People lean on the front edge of our robot's plastic body, and this part must carry them. Datum is the robot's centre and the tub's floor. The rim's underside is 336.5 up. The metal deck under the floor ends 252 ahead of centre; two M6 nuts are fixed under it at x = ±166, y = 214, for bolts from above. The cargo bin's front wall is at y = 265. The rim is screwed to the body's wall all round; the wall's screw bosses, 10 across, hang 16 below the rim at x = ±218, y = 316 and at x = ±272, y = 279. The tub's floor is flat out to x = ±188.

Your part also holds the lid's latch, with two M5 screws through the rim at x = ±28, y = 306. A striker, 28 wide and 4 thick, comes down at y = 307. The latch's 4 mm thick claw turns about an axis at y = 306, height 286.5, and swings up to 40 mm behind it; its tip passes 45.8 mm above the axis. Loads are 600 N down anywhere between the bolts' lines, even all on one side, and 500 N up at the latch. Damp inside. 100 a year.

I fold it from one 5 mm sheet of 5052: a 526 mm beam under the rim, with two legs 62 mm wide whose feet run back to the deck bolts. Flat sheet suits the narrow space ahead of the bin.

The beam is an angle, 72 mm deep and 41 wide. Its flange is notched for the striker and its web slotted for the claw, both at mid-span. With 600 N there, I still get only about 9 MPa.

The feet decide the sheet. With 600 N in the legs' own plane, 3 mm would just do: 171 MPa, against a yield of about 190. But the loads come further forward. A lean on the flange's front edge, 64 mm past the deck, bends one foot with 38.4 N·m, which makes 413 MPa in 3 mm sheet, over twice the yield. The latch's screws lie 28.5 mm ahead of the legs, and its pull, 250 N a leg, would make about 233 beside the bolt. A foot 62 wide and 5 thick has a section modulus of 62 × 5² / 6 = 258 mm³, so the lean gives 38,400 / 258 = 149 MPa and the latch's pull about 84. Both stay under the yield, for about 0.5 kg more than 3 mm sheet. The rim steadies the beam's top and eases this further, but I have no sum for how much.

The web's rear face is 10 mm from the bin. The flange's underside is only 45 mm above the claw's axis, so the striker's notch runs back to y = 294; if it ended at y = 300, the claw's tip would hit the flange as it opens. I ask the latch's designer to end the latch's top at the same 45 mm, 2 mm lower than under a 3 mm flange, so that the axis stays at 286.5. Its M5x16 screws still reach 5 mm into its threads. The two deck bolts are M6x20, as M6x16 would end 0.5 mm short of the nuts' far side. The beam still gets a load test. As a centrally loaded column, with its top held by the rim, a leg buckles only near 7 kN.

The model, in OpenSCAD:

```openscad
/*
Latch beam. A portal that props the front of the body. Its legs stand 23 mm ahead of the deck, on feet that run back under the two deck bolts, and take
a lean on the rim and a pull on the latch past the tub's floor.
x and y run from the robot's centre, y forward, but z runs up from the ground: the tub's floor is at z = 362.5.
*/

$fn = 96;

THICK = 5;  // aluminium sheet: the beam's, for the bending of its feet,
THIN = 2;   // and the deck's
DECK_Z = 358;
BODY_BOLTS = [for (x = [-166, 166]) [x, 214]];  // the front two
BODY_L = 716;
TUB_Z = DECK_Z + THIN;
RIM_Z = 699;
TUB_WALL = 2.5;
TUB_FLOOR = TUB_Z + TUB_WALL;
LATCH_Y = 306;
LATCH_Z = 649;
LATCH_PITCH = 56;
BEAM_Y = 275;
BEAM_L = 526;
BEAM_W = 41;
BEAM_H = 72;
BEAM_END_H = 20;
LEG_X = [124, 186];
LEG_FOOT_Y = 202;
CLAW_T = 4;
STRIKER_W = 28;
STRIKER_SLOT = 10;
STRIKER_Y = 307;
CLEAR_5 = 5.5;  // clearance holes for M5 and M6
CLEAR_6 = 6.6;
eps = 0.01;

half = BEAM_L / 2;
inner = LEG_X[0];
outer = LEG_X[1];
knee = TUB_FLOOR + 3 * THICK;
low = RIM_Z - BEAM_H;

function unit(v) = v / norm(v);
function xy(p) = [p[0], p[1]];

// The points of an arc of radius r that rounds the corner at p.
function arc(before, p, after, r) =
    let (back = unit(before - p),
         on = unit(after - p),
         angle = acos(back * on) / 2,
         middle = p + unit(back + on) * r / sin(angle),
         start = p + back * r / tan(angle) - middle,
         from = atan2(start[1], start[0]),
         sweep = sign(cross(on, back)) * (180 - 2 * angle),
         steps = ceil(abs(sweep) * $fn / 360))
    [for (i = [0 : steps]) middle + r * [cos(from + sweep * i / steps), sin(from + sweep * i / steps)]];

// A face through the points. A third number rounds that corner.
module outline(points) {
    n = len(points);
    polygon([
        for (i = [0 : n - 1])
            let (p = points[i])
            each len(p) > 2
                ? arc(xy(points[(i + n - 1) % n]), xy(p), xy(points[(i + 1) % n]), p[2])
                : [p]
    ]);
}

// The points, followed by their mirror image in x.
function both_sides(points) = concat(points, [
    for (i = [len(points) - 1 : -1 : 0])
        [for (k = [0 : len(points[i]) - 1]) k == 0 ? -points[i][k] : points[i][k]]
]);

// A rectangle with round corners.
module rounded(width, height, radius) {
    offset(r = radius)
        square([width - 2 * radius, height - 2 * radius], center = true);
}

// The web and the top flange, bent from one sheet.
module sheet() {
    rotate([90, 0, 90])
        linear_extrude(BEAM_L, center = true)
            outline([
                [BEAM_Y, knee],
                [BEAM_Y, RIM_Z, 2 * THICK],
                [BEAM_Y + BEAM_W, RIM_Z],
                [BEAM_Y + BEAM_W, RIM_Z - THICK],
                [BEAM_Y + THICK, RIM_Z - THICK, THICK],
                [BEAM_Y + THICK, knee]
            ]);
}

module side() {
    rotate([90, 0, 0])
        linear_extrude(2 * BODY_L, center = true)
            outline(both_sides([
                [half, RIM_Z + 1],
                [half, RIM_Z - BEAM_END_H, 5],
                [half - 22, RIM_Z - BEAM_END_H - 4, 10],
                [half - 32, low, 10],
                [outer, low - 50, 30],
                [outer, knee],
                [inner, knee],
                [inner, low, 30]
            ]));
}

module flange() {
    linear_extrude(RIM_Z + 1)
        outline(both_sides([
            [half, BEAM_Y - 1],
            [half, BEAM_Y + 11],
            [half - 48, BEAM_Y + BEAM_W - 6],
            [half - 70, BEAM_Y + BEAM_W]
        ]));  // clear of the body's corners
}

// The lower end of a leg, with the foot that runs back from it.
module leg_foot() {
    rotate([90, 0, 90])
        linear_extrude(outer - inner)
            outline([
                [BEAM_Y + THICK, knee + 5],
                [BEAM_Y + THICK, TUB_FLOOR, 2 * THICK],
                [LEG_FOOT_Y, TUB_FLOOR],
                [LEG_FOOT_Y, TUB_FLOOR + THICK],
                [BEAM_Y, TUB_FLOOR + THICK, THICK],
                [BEAM_Y, knee + 5]
            ]);
}

module beam() {
    difference() {
        union() {
            intersection() {
                sheet();
                side();
                flange();
            }
            for (x = [-outer, inner])
                translate([x, 0, 0])
                    leg_foot();
        }

        // also lets the claw's tip pass
        translate([0, STRIKER_Y + 5, RIM_Z - THICK - eps])
            linear_extrude(THICK + 2 * eps)
                rounded(STRIKER_W + 4, STRIKER_SLOT + 26, 3);

        translate([0, BEAM_Y + THICK + eps, LATCH_Z + 21])
            rotate([90, 0, 0])
                linear_extrude(THICK + 2 * eps)
                    hull()
                        for (s = [-1, 1])
                            translate([0, s * (36 - CLAW_T - 5) / 2])
                                circle(d = CLAW_T + 5);

        for (x = [-LATCH_PITCH / 2, LATCH_PITCH / 2])
            translate([x, LATCH_Y, RIM_Z - THICK - eps])
                cylinder(d = CLEAR_5, h = THICK + 2 * eps);

        for (bolt = BODY_BOLTS)
            translate([bolt[0], bolt[1], TUB_FLOOR - eps])
                cylinder(d = CLEAR_6, h = THICK + 2 * eps);
    }
}

beam();
```
